The frame of a small serving robot is a box: four uprights, tied across at front and rear, at two heights. Design one member that serves in all four places. x is measured from its middle.

The uprights' inner faces are at x = ±200. Other parts are fixed to the member with M5 screws:

- all members: gussets to the uprights at ±182, on top of the low members and under the high ones;
- low members: a shelf on top at ±150, and brackets on the inward face at ±95 and ±111;
- high members: rails on top at ±160;
- rear members: a mast on the inward face at 0;
- front high member: a post on top at 0, held by two gussets with their screws at ±28.

The low members work hardest. Each upright brings up to 70 N down on their ends, and the brackets carry it. Indoor use. Forty a year.

Every place asks for screws on other faces and at other distances. Drilled tube would mean several different parts. A 20 × 20 mm slotted profile in 6063 has a groove on all four faces that takes an M5 nut anywhere along it, so one part does for all.

It is sawn square to 400 mm, the distance between the uprights, and needs no drilling.

For strength, take 70 N at the upright's face and the nearest bracket screw 89 mm further in. That is 6.2 N m. The section modulus is about 700 mm³, so the stress is 9 MPa, far below what the alloy bears. A smaller profile would be strong enough, but the 6 mm groove for M5 nuts needs this size.

CAD program (FreeCAD, mm):

```python
"""Cross bar. It lies along z and starts at z = 0; its middle, the brief's x = 0, is at z = 200."""

import math
import FreeCAD as App
import Part
from FreeCAD import Vector

BAR, BAR_R, GROOVE, LIP, POCKET, CORE, CORE_HOLE, WEB = 20, 1.5, 6.2, 1.6, 11, 7.8, 4.2, 1.5
FRAME_X = 210


def profile_groove():
    """One groove of the profile, open toward +x."""
    face, lip, floor, slant = BAR / 2, BAR / 2 - LIP, CORE / 2, round(WEB / math.sqrt(2), 2)
    half = [(face, GROOVE / 2), (lip, GROOVE / 2), (lip, POCKET / 2), (POCKET / 2 + slant, POCKET / 2), (floor, floor - slant)]
    return [(x, -y) for x, y in half] + half[::-1]


CROSS_BAR_L = 2 * FRAME_X - BAR
length = CROSS_BAR_L

bar = Part.makeBox(BAR, BAR, length, Vector(-BAR / 2, -BAR / 2, 0))
bar = bar.makeFillet(BAR_R, [e for e in bar.Edges if e.BoundBox.ZLength > length / 2])

points = [Vector(x, y, 0) for x, y in profile_groove()]
groove = Part.Face(Part.makePolygon(points + points[:1])).extrude(Vector(0, 0, length))
for i in range(4):
    bar = bar.cut(groove.rotated(Vector(0, 0, 0), Vector(0, 0, 1), 90 * i))
bar = bar.cut(Part.makeCylinder(CORE_HOLE / 2, length))

result = bar
Part.show(result)
```
